Two fan frames have to stay together as one unit while they are handled, before the long screws go in. Please design the fastener that does it.

It sits in a 4.9 mm hole through two flanges, 3.5 mm each, 7.0 mm together. Measured from the hole's axis, the fan's tube wall is only 2.47 mm away on one side; elsewhere there is room for a 7.5 mm circle on both flanges. Later a screw with a 2.65 mm shank and a 3 mm thread passes along the same axis and takes over the clamping, so the load is only the weight of the fans in a worker's hands. It is pushed in from one side, without a tool, and never comes out again. Air reaches 55 °C, and plastics must be V-0. Each module has four: 800,000 a year.

The screw needs the middle of the hole, so this is a hollow snap rivet: 4.7 mm outside, 3.2 mm bore, with a 7 mm head. The grip is 7.2 mm, which leaves 0.2 mm of play over the flanges.

A slit 1.4 mm wide splits it up to the head into two legs. The barb is 5.8 mm across, so each leg bends in by 0.45 mm to pass the hole: about 1.5 x 1.65 x 0.45 / 7.2² = 2.1% strain. PA6 V0 takes that once without harm. The barb stands out only across the slit, where the legs can give.

With the screw's shank in the bore, each leg can move in by only 0.28 mm, so the barb can't get back through the hole.

One side is cut flat at 2.4 mm from the axis to clear the tube. It is injection moulded in many cavities, with two slides round a core pin.

CAD program (FreeCAD, mm):

```python
"""Snap bush. Hollow snap rivet that holds the two frames together; z = 0 is under its head."""

import FreeCAD as App
import Part
from FreeCAD import Vector

PLAY = 0.2
MID_FLANGE = 3.5
BUSH_D, BUSH_BORE, BUSH_HEAD_D, BUSH_HEAD_T = 4.7, 3.2, 7, 1
BARB_D, BARB_L, BUSH_SLIT = 5.8, 2.5, 1.4
BUSH_GRIP = 2 * MID_FLANGE + PLAY

grip, r = BUSH_GRIP, BUSH_D / 2
profile = [
    (BUSH_BORE / 2, -BUSH_HEAD_T), (BUSH_HEAD_D / 2, -BUSH_HEAD_T), (BUSH_HEAD_D / 2, 0), (r, 0), (r, grip),
    (BARB_D / 2, grip), (BARB_D / 2, grip + 0.8), (r, grip + BARB_L), (BUSH_BORE / 2, grip + BARB_L),
]
points = [Vector(x, 0, z) for x, z in profile]
bush = Part.Face(Part.makePolygon(points + points[:1])).revolve(Vector(0, 0, 0), Vector(0, 0, 1), 360)

# the barb stands out only across the slit, where the legs can give
slot_r = (BUSH_D + 0.02) / 2
slot_y = (BARB_D - BUSH_D) / 2
a, b = Vector(slot_r, -slot_y, grip), Vector(slot_r, slot_y, grip)
c, d = Vector(-slot_r, slot_y, grip), Vector(-slot_r, -slot_y, grip)
slot = Part.Wire([
    Part.LineSegment(a, b).toShape(),
    Part.Arc(b, Vector(0, slot_y + slot_r, grip), c).toShape(),
    Part.LineSegment(c, d).toShape(),
    Part.Arc(d, Vector(0, -slot_y - slot_r, grip), a).toShape(),
])
barb_trim = Part.makeBox(
    BUSH_HEAD_D, BUSH_HEAD_D, BARB_L, Vector(-BUSH_HEAD_D / 2, -BUSH_HEAD_D / 2, grip)
).cut(Part.Face(slot).extrude(Vector(0, 0, BARB_L)))

# flat toward the fan's tube
flat = Part.makeBox(
    BUSH_HEAD_D, 2 * BUSH_HEAD_D, 4 * BUSH_HEAD_D,
    Vector(-r - 0.05 - BUSH_HEAD_D, -BUSH_HEAD_D, -2 * BUSH_HEAD_D),
)

slit = Part.makeBox(BUSH_HEAD_D, BUSH_SLIT, grip + BARB_L, Vector(-BUSH_HEAD_D / 2, -BUSH_SLIT / 2, 0))

result = bush.cut(barb_trim).cut(flat).cut(slit).removeSplitter()
Part.show(result)
```
